This is the left shell of one pole of a 690 V rail-mounted fuse disconnector; 100,000 are needed a year, and a right shell meets it at the seam, 13.25 mm from its outer face. Positions are forward of the rail seat / above the lower end: the TH35 rail's upper edge at 0/67.9; an 8 mm trunnion, turning 60°, at 44.3/42; M5 screws on the seam at heights 7 and 85, their 8 mm heads seated at 35.2, with sliding cages 14 wide and 9.6 long; 3.6 mm rivets at 39.2/76.2, 7.3/74.6, 39.2/15.8 and 4.5/15.4; fuse clips gripping at 42.7/63.5 and 21.1/26; and a rail latch 14.5 wide that slides 3.2 down. The nose spans heights 27.5 to 72.5, with shoulders at 43. Tightening puts 2.5 N m on a cage, and live metal needs 10 mm of surface path to the rivets.

Nearly everything here lies across the seam, so I mould the shell in flame-retardant PA6 and pull it along the rail. Ribs, wells and wire mouths then need no slides, only 0.6° of draft. The side wall is 1.75 thick, less 0.3 in its recessed panel, and most ribs are 1.2.

Around each rivet a spigot, 5.7 across and 8.5 long, reaches into the other shell. It locates the pair and makes the surface path to the rivet longer. Thin laps, 1 thick and 2.5 deep, do the same along the end walls.

A cage under 2.5 N m pushes with 2,500 / 9.6 = 260 N, so four short guide ribs and a long one across them back each cage's flank; they are the highest loaded plastic and need a test. A rim 6.6 across keeps the 8 mm screw head captive. The trunnion runs in an 8.4 bore with a chamfered entry, and a hook hangs 2.7 behind the rail's upper lip.

The part in CadQuery (millimetres):

```python
"""Left half. x = 0 is the seam, y = 0 the rail seat, z = 0 the lower end; forward of the seat is -y. It is built at x > 0 and mirrored last."""

from math import atan2, copysign, cos, degrees, hypot, radians, sin, tan
import cadquery as cq

POLE, HEIGHT, SHOULDER, BACK = 26.5, 92, -43, 5.5
SIDE, ROOM, OPENING = POLE / 2, 11.5, 8.65  # x of the side, of its inner face and of the nose's opening
WALL, RIB, DRAFT, EDGE = 1.5, 1.2, 0.6, 0.35
HEEL, SLOPE = (-3.8, 2.6), (-4.4, 83)  # where the lower and the upper rear bevel start (y) and end (z)
NOSE_LOW, NOSE_TOP = 27.5, 72.5  # DIN 43880 nose, 45 high
SILL, BROW = (-49.6, 31.6), (-61.3, 50.4)
PIVOT, PIVOT_D, SWING = (-44.3, 42), 8.4, 60
ROOF_R, ROOF_WALL, LIP_X, LIP_ANGLES = 31.6, 1.4, 7.8, (117, 122.5, 128)
LIP_LAND, SHELF_Y = 0.5, -30.2  # the lip's lead-in for a link that is left short, and the shelf that parts the open pocket from the upper tail
END_WALL, LAP, LAP_T = 1.95, 2.5, 1  # the left half laps into the right one where the seam passes live metal
RAIL_LOW, RAIL_TOP, RAIL_SLOT, HOOK_REACH = 32.5, 67.9, 1.25, 2.7  # foot for the IEC 60715 TH35 rail; the draft opens it from 35.4 to 35.6
RIDGE = [(0, 61.6), (0.7, 62.3), (0, 63.8)]
RIVETS = [(-39.2, 76.2), (-7.3, 74.6), (-39.2, 15.8), (-4.5, 15.4)]
RIVET_D = 3.6
SINK_D = 5.7
SINK = 2.4
LAND_R = 4.2
BOSS_D, SPIGOT = 7.6, 8.5  # each rivet runs through both poles; the spigots locate the halves and lengthen the creepage path to it
PANEL, PANEL_DEEP, SCOOP_DEEP, SCOOP_H = (-36.7, -9.9), 0.3, 1.2, 7.8
END_VENTS, VENT_W = [(-33.5, 3.5, 3.5), (-30, 4.5, 3.5), (-26.5, 5.5, 3.5), (-23, 6.5, 8.6)], 1.45  # y, depth, inner x
NOSE_VENTS = [(-58.2, 67.7, 3.5), (-54.7, 68.1, 3.5)]  # y, z, inner x
CLIP_POCKETS, CLIP_POCKET, CLIP_SLOT = [(-31.4, 78.6, 0), (-31.4, 13.4, 0), (-6.5, 46, 90)], (8, 3), (4.6, 1.7)
SEAL, SEAL_D = (-55.2, 43.4), 1.8  # hole for a sealing wire
PAD, PAD_H, PAD_SLANT = [(-3, -24.3), (2.2, -24.2), (8.1, -22.5), (8.1, -4.6), (-3, -4.3)], 1.3, 38  # (x, y)
MOUTH_X, MOUTH_Y, THROAT, MOUTH_FLARE, WELL_D, RIM_D = 5.25, (-19, -9.6), 0.7, 50, 9.8, 6.6
SCREW_Z = 7
SCREW_D = 5
SCREW_L = 15
HEAD_D = 8
HEAD_H = 3.6
CAGE_T = 2
CAGE_W = 10
CAGE_L = 9.6
CAGE_PLAY = 0.25
PARTITION_Y = -27.5
GUIDES = (-24.8, -20.4, -16, -11.6)
LINK_V = 12.1
FIN_U = (-17, -15)
FIN_V = (6.5, 16)
LEDGE = -1.4
NOTCH_U = 21.4
CORNER_U = 31.4
FINGER_U = -34.3
NUB_V = 17
NUB_R = 1
CLICK = 0.5
STRIP = 1.2
TAIL_W = 9
TAIL_Y = -19.6
JAW_W = 7
JAW_REACH = 15.1
JAW_U, RUN_Z = {1: 17.8, -1: -25.5}, {1: 64.8, -1: 14}  # upper, lower
BACKING_T = 0.8
BLOCK_X, BLOCK_Y, BLOCK_Z = 10.5, 5.2, 3
LATCH_X = 7.25
LATCH_Y = (0.15, 2.95)
LATCH_TRAVEL = 3.2
LUG_Z, LUG_X = (28.7, 30.5), 1.6
COIL_D = 3.2
COIL_Y = -3.3
COIL_Z = 19.5
ROOF_IN = ROOF_R - ROOF_WALL
CHAMBER = SCREW_Z + CAGE_L / 2 + CAGE_PLAY
SCREW_Y = TAIL_Y - STRIP / 2 - SCREW_L
RIM_Y = SCREW_Y - HEAD_H - 0.2
RIVET_HOLE = RIVET_D + 0.35


def shut(u, v):
    """Where a point of the shut carrier lies in the pole."""
    c, s = cos(radians(SWING)), sin(radians(SWING))
    return PIVOT[0] - u * c + v * s, PIVOT[1] + u * s + v * c


def round_pivot(radius, angle):
    return PIVOT[0] + radius * cos(radians(angle)), PIVOT[1] + radius * sin(radians(angle))


def at_height(a, b, z):
    """Where the line through a and b reaches the height z."""
    return a[0] + (b[0] - a[0]) * (z - a[1]) / (b[1] - a[1]), z


def both_ends(points):
    """A profile at the lower end of the pole, and its mirror image at the upper end."""
    return points, [(y, HEIGHT - z) for y, z in reversed(points)]


def box(a0, a1, b0, b1):
    return [(a0, b0), (a1, b0), (a1, b1), (a0, b1)]


def section(points, inset, height, plane, radii):
    """A closed wire at a height above the plane: the polygon with its sides moved inwards and its corners rounded."""
    area = sum(a[0] * b[1] - b[0] * a[1] for a, b in zip(points, points[1:] + points[:1]))
    turn = copysign(1, area)
    ways = []
    for a, b in zip(points, points[1:] + points[:1]):
        length = hypot(b[0] - a[0], b[1] - a[1])
        ways.append(((b[0] - a[0]) / length, (b[1] - a[1]) / length))

    corners = []
    for i, (a, b) in enumerate(points):
        (p, q), (r, s) = ways[i - 1], ways[i]
        shift = turn * inset / (1 + p * r + q * s)
        a, b = a - shift * (q + s), b + shift * (p + r)
        if radii and radii[i]:
            bend = p * s - q * r
            radius = radii[i] - inset * copysign(1, turn * bend)
            half = atan2(abs(bend), p * r + q * s) / 2
            cut, deep = radius * tan(half), radius * (1 / cos(half) - 1) / (2 * sin(half))
            corner = [(a - cut * p, b - cut * q), (a + deep * (r - p), b + deep * (s - q)), (a + cut * r, b + cut * s)]
        else:
            corner = [(a, b)]
        corners.append([cq.Plane.named(plane).toWorldCoords((*point, height)) for point in corner])

    edges = []
    for i, corner in enumerate(corners):
        edges.append(cq.Edge.makeLine(corners[i - 1][-1], corner[0]))
        if len(corner) == 3:
            edges.append(cq.Edge.makeThreePointArc(*corner))
    return cq.Wire.assembleEdges(edges)


def levels(start, end, taper=DRAFT):
    """The heights at which a drafted shape starts and ends, each with its inset."""
    return [(start, 0), (end, abs(end - start) * tan(radians(taper)))]


def lofted(points, heights, plane="YZ", radii=None):
    wires = [section(points, inset, height, plane, radii) for height, inset in heights]
    return cq.Workplane(obj=cq.Solid.makeLoft(wires, True))


def pulled(points, start, end, taper=DRAFT, plane="YZ", radii=None):
    """A polygon, extruded from start to end along the plane's normal; it narrows by the draft."""
    return lofted(points, levels(start, end, taper), plane, radii)


def spindle(at, radius, heights):
    """A round body along x."""
    points = [(heights[0][0], 0), *[(x, radius - inset) for x, inset in heights], (heights[-1][0], 0)]
    return cq.Workplane("XY", origin=(0, *at)).polyline(points).close().revolve(360, (0, 0), (1, 0))


def pin(at, diameter, start, end, taper=DRAFT):
    return spindle(at, diameter / 2, levels(start, end, taper))


def slot(at, length, width, angle, end, taper=DRAFT):
    """A drafted slot from the side to end."""
    less = 2 * (SIDE - end) * tan(radians(taper))
    return (
        cq.Workplane("YZ", origin=(SIDE, *at))
        .slot2D(length, width, angle)
        .workplane(offset=end - SIDE)
        .slot2D(length - less, width - less, angle)
        .loft(ruled=True)
    )


def round_roof(body, radius, heights):
    """Takes off what lies beyond the nose's curved roof."""
    corner = pulled(box(-63, -50, 65, 74), 0, heights[-1][0], 0)
    return body.cut(corner.cut(spindle(PIVOT, radius, heights)))


def bulge(start, end, sagitta, heights):
    """A round body whose rim runs through start and end and stands out between them."""
    half = hypot(end[0] - start[0], end[1] - start[1]) / 2
    radius = (half ** 2 + sagitta ** 2) / (2 * sagitta)
    k = (radius - sagitta) / (2 * half)
    centre = (start[0] + end[0]) / 2 - k * (end[1] - start[1]), (start[1] + end[1]) / 2 + k * (end[0] - start[0])
    return spindle(centre, radius, heights)


def pole_body():
    """The drafted pole, with a chamfer round its side."""
    slant = tan(radians(DRAFT))
    heights = [(0, 0), (SIDE - EDGE, (SIDE - EDGE) * slant), (SIDE, SIDE * slant + EDGE)]
    notch, corner, eave = shut(NOTCH_U, LEDGE - 0.1), shut(CORNER_U - 0.5, LEDGE - 0.1), round_pivot(ROOF_R, 120)
    hook = RAIL_TOP - HOOK_REACH
    corners = [  # point, radius
        ((SILL[0], SILL[1] + 1), 0),
        ((SILL[0], NOSE_LOW), 0.6),
        ((SHOULDER, NOSE_LOW), 1.2),
        ((SHOULDER, 0), 0.6),
        ((HEEL[0], 0), 0.6),
        ((0, HEEL[1]), 0),
        *[(point, 0) for point in RIDGE],
        ((0, RAIL_TOP), 0),
        ((RAIL_SLOT, RAIL_TOP), 0),
        ((RAIL_SLOT + HOOK_REACH, hook), 0),
        ((BACK, hook), 0.6),
        ((BACK, SLOPE[1]), 2.5),
        ((SLOPE[0], HEIGHT), 0.6),
        ((SHOULDER, HEIGHT), 0.6),
        ((SHOULDER, NOSE_TOP), 1.2),
        (at_height(corner, eave, NOSE_TOP), 0),
        (corner, 0),
        (shut(NOTCH_U - 1, LEDGE - 0.1), 0),
    ]
    body = lofted([point for point, _ in corners], heights, radii=[radius for _, radius in corners])
    body = round_roof(body, ROOF_R, heights)
    # the nose's front, which bulges above and below the brow
    front = pulled(box(-64, -46, 30, 61), 0, SIDE, 0)
    front = front.intersect(bulge(notch, BROW, 0.35, heights)).intersect(bulge(BROW, SILL, 0.4, heights))
    return body.union(front)


def vent(y, z, inner_x, way):
    """A slot round a corner: it comes from the side, ends at z and runs out of the face that looks along way."""
    return slot((y, z + way * 6), 12, VENT_W, 90, inner_x).faces("<X").edges().fillet(0.5)


def half_outside():
    """A solid half, lying at x > 0, with all that its outer mould forms."""
    part = pole_body()
    part = part.union(pulled(box(-1, BLOCK_Y, BLOCK_Z, RAIL_LOW), 0, BLOCK_X, radii=[0.7] * 4))
    root, middle, tip = LIP_ANGLES
    lip = [round_pivot(r, a) for r, a in ((ROOF_IN + 0.1, root), (ROOF_R - 0.05, root), (ROOF_R, middle), (ROOF_R - 0.1, tip), (ROOF_IN + 0.1, tip))]
    part = part.union(pulled(lip, 0, LIP_X))
    for z, way in ((0, -1), (HEIGHT, 1)):  # raised pads round the wire mouths
        tilted = (
            pulled(PAD, 0, way * (PAD_H + 0.1), PAD_SLANT, "XY")
            .rotate((0, 0, 0), (0, 1, 0), way * DRAFT)
            .translate((0, 0, z - way * 0.1))
        )
        part = part.union(tilted.intersect(cq.Workplane("YZ").rect(200, 200).extrude(20)))

    panel = pulled(box(*PANEL, -1, HEIGHT + 1), SIDE, SIDE - PANEL_DEEP, 0)
    for at in RIVETS:
        panel = panel.cut(pin(at, 2 * LAND_R, SIDE, SIDE - PANEL_DEEP, 0))
    part = part.cut(panel)
    for scoop in both_ends([(PANEL[0] - 0.3, -2), (PANEL[1] + 0.3, -2), (PANEL[1] - 1.4, 5), (PANEL[1] - 4.4, SCOOP_H), (PANEL[0] + 4.4, SCOOP_H), (PANEL[0] + 1.4, 5)]):
        part = part.cut(pulled(scoop, SIDE - PANEL_DEEP, SIDE - SCOOP_DEEP, 40))

    cuts = [pin(at, SINK_D, SIDE, SIDE - SINK) for at in RIVETS]
    for y, z, angle in CLIP_POCKETS:  # for the clips that couple further poles
        long, high = reversed(CLIP_SLOT) if angle else CLIP_SLOT
        cuts += [slot((y, z), *CLIP_POCKET, angle, SIDE - 0.9, 15), pulled(box(y - long / 2, y + long / 2, z - high / 2, z + high / 2), SIDE, ROOM)]
    cuts += [vent(y, z, x, way) for y, deep, x in END_VENTS for z, way in ((deep, -1), (HEIGHT - deep, 1))]
    cuts += [vent(y, z, x, 1) for y, z, x in NOSE_VENTS]
    groove = SEAL[0] + 2 * cos(radians(210)), SEAL[1] + 2 * sin(radians(210))
    cuts.append(slot(groove, 4 + SEAL_D + 0.2, SEAL_D + 0.2, 30, SIDE - 1.1))
    for cut in cuts:
        part = part.cut(cut)
    return part


def detent_ridge(turned):
    # A low ridge in the path of the carrier's nub, so many degrees from its open place and tied to the wall behind it
    crest, angle = hypot(FINGER_U, NUB_V) + NUB_R - CLICK, degrees(atan2(NUB_V, -FINGER_U)) - turned
    ridge = [round_pivot(crest + out, angle + aside) for out, aside in ((0, 0.25), (0, -0.25), (0.8, -2.6), (1.9, -2.6), (1.9, 2.6), (0.8, 2.6))]
    y, z = round_pivot(crest + 1.4, angle)
    return [ridge, box(y, COIL_Y - COIL_D / 2 - 0.5 if z < PIVOT[1] else 0, z - RIB / 2, z + RIB / 2)]


def half_ribs():
    """Ribs and bosses on the side wall."""
    stop_y = MOUTH_Y[1] + CAGE_T + 0.05
    coil_y = COIL_Y - COIL_D / 2 - 0.2
    cage_x = CAGE_W / 2 + CAGE_T + CAGE_PLAY
    bosses = [(at, BOSS_D, 0) for at in RIVETS]
    bosses += [(PIVOT, PIVOT_D + 2 * WALL, OPENING), (SEAL, SEAL_D + 2.2, OPENING)]
    # each rib as (profile, the x at which it ends)
    ribs = [(box(SHOULDER, SHOULDER + END_WALL, RIVETS[2][1], NOSE_LOW + WALL - 0.2), 0)]  # takes the front lap
    for points, x in ((box(PARTITION_Y, stop_y + RIB, CHAMBER, CHAMBER + RIB), 0),  # partition
                      (box(SCREW_Y - 1, stop_y + 0.5, 0, SCREW_Z + 2.5), ROOM - 0.5),  # backs the scoop
                      (box(stop_y, stop_y + RIB, 0, CHAMBER + RIB), 0),  # the open cage's stop, and a web behind it
                      (box(stop_y + 0.5, BACK, SCREW_Z - RIB / 2, SCREW_Z + RIB / 2), 0),
                      (box(SHOULDER, RIM_Y, 0, CHAMBER + 1), 0),  # rim of the screw well
                      (box(SCREW_Y - 1.9, SCREW_Y + RIB, 0, CHAMBER + 1), 0),  # cradles the screw's head, and takes the driver's push
                      (box(SCREW_Y - 1, stop_y + 0.5, SCREW_Z + 2, SCREW_Z + 2 + RIB), cage_x),  # guides, which take the cage's torque
                      *[(box(y - RIB / 2, y + RIB / 2, 0, CHAMBER + 0.5), cage_x) for y in GUIDES],
                      (box(SHOULDER, stop_y + 0.5, 0, END_WALL), 0)):  # takes the lap, and keeps the cage out of a finger's reach
        ribs += [(end, x) for end in both_ends(points)]
    for way in (1, -1):  # a seat behind each clip, and a lip beside it that holds it as the link is drawn
        back, edge = LINK_V + way * (JAW_REACH + BACKING_T + 0.15), JAW_U[way] + JAW_W / 2 + 0.15
        seat = [(edge - 6, back), (edge, back), (edge, back - way * 3), (edge + RIB, back - way * 3), (edge + RIB, back + way * WALL), (edge - 6, back + way * WALL)]
        ribs.append(([shut(*point) for point in seat], 0))
    ribs += [(shape, 0) for turned in (2.5, SWING - 1.7) for shape in detent_ridge(turned)]  # the nub presses on the second when shut
    slot_y, slot_top = CLIP_POCKETS[1][0], CLIP_POCKETS[1][1] + CLIP_SLOT[1] / 2 + 0.1
    ribs.append((box(RIVETS[2][0] + 3, slot_y + CLIP_SLOT[0] / 2 + 1.5, slot_top, slot_top + 1), TAIL_W / 2 + 1))  # screens the lower clip from the slot in the side
    shelf, lid = RUN_Z[1] - STRIP / 2 - 0.1, LUG_Z[1] + 0.05
    ribs += [(box(PIVOT[0] - FIN_U[1], PIVOT[0] - FIN_U[0], PIVOT[1] + FIN_V[1], shelf), OPENING + 0.1),  # the open carrier's stop
             (box(SHELF_Y, 0, shelf - RIB, shelf), 0),  # under the upper contact's tail
             (box(RIVETS[1][0] - RIB / 2, RIVETS[1][0] + RIB / 2, RUN_Z[1] - 1, RIVETS[1][1]), 0),
             ([(coil_y - RIB, RIVETS[3][1]), (coil_y, RIVETS[3][1]), (coil_y, lid), (0, lid), (0, lid + RIB), (coil_y, lid + RIB), (coil_y - RIB, lid)], 0),
             (box(coil_y - RIB, 0, COIL_Z - 2, COIL_Z), 0),  # chamber of the latch spring
             (box(COIL_Y - 0.5, COIL_Y + 0.5, COIL_Z - 1, LUG_Z[1] + 1), COIL_D / 2 + 0.2)]
    return [pin(at, diameter, x, ROOM + 0.1, -DRAFT) for at, diameter, x in bosses] + [pulled(points, x, ROOM + 0.1, -DRAFT) for points, x in ribs]


def half_room():
    """All that the inner mould forms."""
    front, sill, roof = SHOULDER + WALL, SILL[0] + WALL, NOSE_TOP - RIB
    eave, notch = round_pivot(ROOF_IN, LIP_ANGLES[0] + 2), shut(NOTCH_U - 1, LEDGE + 1.4)
    room = [at_height(notch, eave, roof), notch, (BROW[0] + 1.7, BROW[1]), (sill, SILL[1] + 0.5), (sill, NOSE_LOW + WALL), (front, NOSE_LOW + WALL),
            (front, WALL), (HEEL[0] - 0.5, WALL), (-WALL, HEEL[1] + 0.9), (-WALL, RAIL_TOP + WALL), (BACK - WALL, RAIL_TOP + WALL), (BACK - WALL, SLOPE[1] - 0.7),
            (SLOPE[0] - 0.6, HEIGHT - WALL), (front, HEIGHT - WALL), (front, NOSE_TOP), (SHOULDER, roof)]
    part = round_roof(pulled(room, 0, ROOM), ROOF_IN, levels(0, ROOM))
    lead_in = [round_pivot(ROOF_IN, LIP_ANGLES[0] + 1), round_pivot(ROOF_R - LIP_LAND, LIP_ANGLES[2] + 0.5)]
    gap = [*lead_in, (BROW[0] - 5, BROW[1]), (SILL[0] - 2, SILL[1]), (SHOULDER, SILL[1]), (SHOULDER, BROW[1])]
    part = part.union(pulled(gap, 0, OPENING))
    for rib in half_ribs():
        part = part.cut(rib)

    adds = [pin(PIVOT, PIVOT_D, OPENING, SIDE)]
    adds.append(pin(PIVOT, PIVOT_D + 1, OPENING, OPENING + 0.6, 45))  # leads the trunnion in
    adds.append(pin(SEAL, SEAL_D, OPENING, SIDE, 0))
    adds += [pin(at, RIVET_HOLE, 0, SIDE) for at in RIVETS]
    well = [(0, SHOULDER - 1), (WELL_D / 2 + 0.6, SHOULDER - 1), (WELL_D / 2 - 0.8, SHOULDER + 1.3), (RIM_D / 2, SHOULDER + 1.4),
            (RIM_D / 2, RIM_Y + 0.3), (HEAD_D / 2 + 0.15, RIM_Y + 0.4), (HEAD_D / 2 + 0.15, SCREW_Y + 0.15),
            (SCREW_D / 2 + 0.3, SCREW_Y + 0.25), (SCREW_D / 2 + 0.3, SCREW_Y + 2), (0, SCREW_Y + 2)]
    for z in (SCREW_Z, HEIGHT - SCREW_Z):
        adds.append(cq.Workplane("XY", origin=(0, 0, z)).polyline(well).close().revolve(360, (0, 0), (0, 1)))
    mouth = [(-2, MOUTH_Y[0] - 0.1), (MOUTH_X, MOUTH_Y[0]), (MOUTH_X, MOUTH_Y[1]), (-2, MOUTH_Y[1] + 0.1)]
    for z, way in ((0, -1), (HEIGHT, 1)):
        adds.append(pulled(mouth, z - way * 2, z + way * THROAT, 0, "XY"))
        adds.append(pulled(mouth, z + way * THROAT, z + way * (PAD_H + 0.1), -MOUTH_FLARE, "XY"))
    near, far = TAIL_Y - STRIP / 2 - 0.1, TAIL_Y + STRIP / 2 + 0.1  # the tails pass the partitions
    for passage in both_ends([(near, CHAMBER - 0.5), (far, CHAMBER - 0.5), (far, CHAMBER + 1.7), (near - 1, CHAMBER + 1.7), (near, CHAMBER + 0.5)]):
        adds.append(pulled(passage, 0, TAIL_W / 2 + 0.1))
    for flare in both_ends(box(near - 0.4, far + 0.4, CHAMBER - 1, CHAMBER + RIB + 1)):
        adds.append(pulled(flare, 0, 0.5, 45))
    rear, step = LATCH_Y[1] + 0.2, RAIL_LOW - RIB - LATCH_TRAVEL - 0.2  # the latch's channel
    channel = [(0, BLOCK_Z - 0.3), (rear, BLOCK_Z - 0.3), (rear, step), (BACK, step), (BACK, RAIL_LOW + 1), (0, RAIL_LOW + 1)]
    adds.append(pulled(channel, 0, LATCH_X + 0.2))
    adds.append(pulled(box(-WALL - 0.5, 0.5, LUG_Z[0] - LATCH_TRAVEL - 0.05, LUG_Z[1] + 0.05), 0, LUG_X + 0.2))
    for shape in adds:
        part = part.union(shape)
    return part


def laps():
    """Strips of the seam, on the inner side of both end walls and of the front wall beside the lower clip."""
    outer, inner = END_WALL - LAP_T, END_WALL
    return [*both_ends(box(SHOULDER + END_WALL, MOUTH_Y[0] - 1, outer, inner)),
            box(SHOULDER + outer, SHOULDER + inner, RIVETS[2][1] + 1.5, NOSE_LOW + 0.5)]


part = half_outside().cut(half_room())
for at in RIVETS:
    part = part.union(pin(at, SINK_D, 0, -SPIGOT))
    part = part.cut(pin(at, RIVET_HOLE, 0, -SPIGOT, -DRAFT))
for lap in laps():
    part = part.union(pulled(lap, 0, -LAP))

result = part.mirror("YZ")
```
